Each rotor's speed controller hangs inside a drone's boom with its fins in the airstream. Design its holder, which also supports the boom's thin shells there. Datum: boom tube axis and the middle of the controller; y along the boom, z up, mm.

The tube is 22 in diameter, with an upright 3 mm cross pin, 25 long, at y 0. The boom is a rounded oval, 29 half wide and 24 high and deep, in 0.4 formed shells that can come out thick. Inside both side seams runs a strip 12 wide and 0.3 thick. The controller, 24 x 56 and 34 g, has its top at z -13 and ears at z -19 with screws at y ±32, size 2.9 x 8, driven from below. It comes out through a belly opening from y -36.5 to 36.5. Three 3.4 mm motor leads, one above the other, pass one side of the tube, signal leads the other.

Rotor vibration is constant and rain gets in. Quantity: 600 a year.

The tube is the only stiff thing in the boom, so the cradle slides onto it with a 22.2 mm bore, is glued, and takes the cross pin in a 3.1 mm hole. The pin sets both its place and its angle.

Two bulkheads, each 2.5 mm thick, hold up the shells. They start at y = ±37.5, just beyond the opening, so they also support its ends. The sides are cut flat at ±27.2 mm and the top at 19, which leaves room where a formed shell is thick. The side flats also clear the seam strips, by 0.3 mm at the strips' edges. A hole 11 mm wide on each side of the tube passes the three stacked leads, 10.2 mm together.

A 16 mm wide saddle under the tube joins the bulkheads and ends 0.2 mm above the controller. Two 7 mm posts reach down to its ears with 2.3 mm pilot holes. Sintered PA12 makes all this one piece.

Plain bulkheads would dam the boom: rain that gets past them would stand about 15 mm deep before it reached the cable holes. So each bulkhead has a notch 6 mm wide and 4 mm high at its lowest point, and the water runs out through the belly opening. Between the cradle and the motor the boom deepens by 3 mm, and that last 3 mm of water would still stand against the plywood former there. The former's designer is asked for a notch of the same size at its lowest point, which lets it out through the opening under the motor.

The part in CadQuery (millimetres):

```python
"""Controller cradle. Two bulkheads and a saddle under the tube, to which a speed controller is screwed"""

import math
import cadquery as cq

BOOM_WALL = 0.4
BOND = 0.18
SLIP = 0.2  # play of a bonded tube or tab in its hole
LEAN = 0.035  # draft of the pod and boom shells at their parting
CUTTER_R = 2  # inside corners of routed openings
BOOM = (29, 24, 24, 2.6)  # half width, height, depth and fullness, constant along the cradle
BOOM_TUBE = (22, 20)
CABLE_WAY = (19, -3, 11)
CRADLE = 80
CRADLE_END = 2.5
CRADLE_HALF = 27.2
CRADLE_CROWN = 19
CRADLE_DRAIN = (6, -19.4)  # width and top of the notch at the foot of each bulkhead
ESC_TOP = -13
ESC_EAR = -19
ESC_PITCH = 64
PIN_HOLE = 3.1
PIN_LENGTH = 25
PILOT = {2.2: 1.7, 2.9: 2.3}
UP = (True, True, False)


def oval_point(row, turn):
    """Across and up on the section (half width, height, depth, fullness), turn degrees round from its right edge."""
    half, high, deep, full = row
    c, s = math.cos(math.radians(turn)), math.sin(math.radians(turn))
    r = (abs(c) ** full + abs(s) ** full) ** (-1 / full)
    return half * r * c * (1 - LEAN * r * abs(s)), (high if s > 0 else deep) * r * s


def hull_wire(plane, row):
    """The section drawn on a workplane, as an upper and a lower curve."""
    for start in (0, 180):
        points = [oval_point(row, start + 15 * k) for k in range(13)]
        lean, rise = LEAN * points[0][0] * math.radians(15), points[6][1] * math.radians(15)
        plane = plane.spline(points, tangents=[(-lean, rise), (-lean, -rise)], parameters=list(range(13)), scale=False)
    return plane.wire()


# A bulkhead of the boom, with a cable way on each side
inset = BOOM_WALL + BOND
x, z, d = CABLE_WAY
former = (
    hull_wire(cq.Workplane("XZ", origin=(0, CRADLE / 2, 0)), [*(v - inset for v in BOOM[:3]), BOOM[3]])
    .pushPoints([(x, z), (-x, z)])
    .circle(d / 2)
    .extrude(CRADLE_END)
)

foot = cq.Workplane("XY", origin=(0, 0, -50))
flats = foot.box(2 * CRADLE_HALF, 2 * CRADLE, CRADLE_CROWN + 50, centered=UP)
drain = foot.box(CRADLE_DRAIN[0], 2 * CRADLE, CRADLE_DRAIN[1] + 50, centered=UP).edges("|Y").fillet(CUTTER_R)

saddle = cq.Workplane("XY", origin=(0, 0, ESC_TOP + 0.2)).box(16, CRADLE - 2, 4.8, centered=UP)
tube = cq.Workplane("XZ").circle((BOOM_TUBE[0] + SLIP) / 2).extrude(CRADLE, both=True)
pin_hole = cq.Workplane("XY").circle(PIN_HOLE / 2).extrude(PIN_LENGTH / 2 + 3, both=True)

ears = cq.Workplane("XY", origin=(0, 0, ESC_EAR)).pushPoints([(0, way * ESC_PITCH / 2) for way in (1, -1)])
posts = ears.circle(3.5).extrude(ESC_TOP + 1 - ESC_EAR)
pilots = (
    cq.Workplane("XY", origin=(0, 0, ESC_EAR))
    .pushPoints([(0, way * ESC_PITCH / 2) for way in (1, -1)])
    .circle(PILOT[2.9] / 2)
    .extrude(7.2)
)

cradle = (
    former.union(former.translate((0, CRADLE_END - CRADLE, 0)))
    .intersect(flats)  # flats leave room where the formed shells come out thick
    .cut(drain)  # lets rain run out to the belly opening
    .union(saddle)
    .cut(tube)
    .cut(pin_hole)
    .union(posts)
    .cut(pilots)
)

result = cradle
```
